We need the ring that a twist-lock battery lid closes on, in the deck of a rescue buoy. Measure from the hatch axis and the hull's seat, up positive, in mm.

The hull has a 211 hole in a 245 recess, with twelve M4 nuts at radius 113, the first at 15°. Their flanges stand 1.6 high with sponge between.

The lid's skirt has radius 98. Its four lugs, at 0° and every 90° when locked, are 20 wide and 4.5 high, reach radius 102 and have their tops at 1.6. They enter 16° clockwise of that. The lid's 3.5 cord seal lies between radii 103.7 and 108.3 under a groove roof at 8.4. A foam pad pushes the lid up with 150 N.

The battery bay hangs below: rim at −17, six lugs every 60° from 0° with outer faces at radius 102.5, screws at −12, and a 3.2 slot at 45°. Salt water, sand; 1,000 a year.

Lid, hull and bay all meet here, so I make one injection moulding in PA6-GF30, stiff enough to keep the seal's face flat.

The flange is 240 mm across and 4 mm thick. Standing on the nuts' flanges, its top lies at 5.6 mm, which leaves 2.8 mm for the 3.5 mm cord: 20% squeeze. The countersunk heads begin at radius 108.5, just outside the seal.

The bore is 197 mm, so each lug catches 3.5 mm of lip. It carries about 40 N from the pad and far more from the seal: at 20% squeeze the cord pushes back with some 1 to 2 N per mm, or 660 to 1,320 N over its 660 mm. Together that is 200 to 370 N a lug. With 370 N at the lip's very edge, 4 mm from the skirt, a 20 mm width of the 4 mm lip is bent to 28 MPa; damp PA6-GF30 breaks near 100 MPa. Four gates 21.5 mm wide let the lugs in, and a stop at each end of their way limits the turn to 16°.

A thin skirt hangs through the hull's hole to the bay's rim. It takes the six bay screws from the side, countersunk so that the collar still drops into the hole. A 3 mm key at 45° lets the bay fit only one way round. The mould parts under the flange, and the skirt is drafted from there. The six side holes lie across the mould's opening, so they are drilled and countersunk afterwards.

CAD program (build123d, mm):

```python
"""Collar, on the hatch axis; z counts up from the buoy's floor, and the hull's seat lies at z = 203."""

import math
from build123d import *

HATCH_FLOOR_Z = 203
HATCH_HOLE_D = 211
COLLAR_SCREW_R, COLLAR_SCREWS = 113, 12
GASKET_GAP = 1.6
LID_R = 120
SKIRT_R = 98
LUGS = 4
LUG_W = 20
LUG_H = 4.5
LOCK_ANGLE = 16
COLLAR_Z, COLLAR_T, COLLAR_BORE_R = HATCH_FLOOR_Z + GASKET_GAP, 4, 102.5
BAY_TOP = 186
BAY_LUG, BAY_SCREWS = (10, 6, 10), 6  # the bay hangs in the collar


def polar(r, angle, centre=(0, 0)):
    return (centre[0] + r * math.cos(math.radians(angle)), centre[1] + r * math.sin(math.radians(angle)))


COLLAR_HOLES = [polar(COLLAR_SCREW_R, (k + 0.5) * 360 / COLLAR_SCREWS) for k in range(COLLAR_SCREWS)]


def turned(*profile):
    """A solid of revolution about z through points (radius, z)."""
    with BuildPart() as solid:
        with BuildSketch(Plane.XZ):
            Polygon(*profile, align=None)
        revolve(axis=Axis.Z)
    return solid.part


def countersunk(d, head, depth):
    """What a 90 degree countersunk hole takes away, down from z = 0."""
    return turned((0, -depth), (d / 2, -depth), (d / 2, (d - head) / 2), (head / 2, 0), (head / 2, 0.01), (0, 0.01))


def side_screw_hole():
    """For an ISO 7050 2.9 screw through a round wall."""
    return turned((0, -5), (1.6, -5), (1.6, -1.2), (3.3, 0.5), (0, 0.5))


def level(z):
    return Plane.XY.offset(z)


COLLAR_TOP = COLLAR_Z + COLLAR_T
BAY_SEATS = [Rot(0, 0, k * 360 / BAY_SCREWS) * Pos(HATCH_HOLE_D / 2 - 0.6, 0, BAY_TOP + BAY_LUG[2] / 2) * Rot(0, 90, 0) for k in range(BAY_SCREWS)]


def collar_moulding():
    lip = SKIRT_R + 0.5
    with BuildPart() as collar:
        add(turned((lip, COLLAR_Z), (COLLAR_BORE_R, COLLAR_Z), (COLLAR_BORE_R + 0.2, BAY_TOP), (HATCH_HOLE_D / 2 - 0.6, BAY_TOP), (HATCH_HOLE_D / 2 - 0.4, COLLAR_Z),
                   (LID_R, COLLAR_Z), (LID_R - 0.1, COLLAR_TOP), (lip + 1, COLLAR_TOP), (lip + 0.1, COLLAR_TOP - 1)).rotate(Axis.Z, 30))
        with BuildSketch(level(COLLAR_Z)):  # gates for the lugs
            with PolarLocations(lip, LUGS, -LOCK_ANGLE):
                Rectangle(12, LUG_W + 1.5)
            Circle(COLLAR_BORE_R, mode=Mode.INTERSECT)
        extrude(amount=COLLAR_T, taper=-0.6, mode=Mode.SUBTRACT)
        with BuildSketch(level(COLLAR_Z)):  # a stop at each end of each lug's way
            for angle, side in ((0, 1), (-LOCK_ANGLE, -1)):
                with PolarLocations(0, LUGS, angle):
                    with Locations((lip + 2.3, side * (LUG_W / 2 + 1.5))):
                        Rectangle(4.6, 3)
        extrude(amount=-LUG_H - 1, taper=0.6)
        with BuildSketch(level(COLLAR_Z)):  # key that clocks the bay
            with PolarLocations(lip + 2.8, 1, 45):
                Rectangle(4.6, 3)
        extrude(amount=BAY_TOP + 0.5 - COLLAR_Z, taper=0.6)
        with Locations(*[(*p, COLLAR_TOP) for p in COLLAR_HOLES]):
            add(countersunk(4.5, 8.96, COLLAR_T + 1), mode=Mode.SUBTRACT)
    return collar.part


with BuildPart() as collar:
    add(collar_moulding())
    with Locations(*BAY_SEATS):
        add(side_screw_hole(), mode=Mode.SUBTRACT)

result = collar.part
```
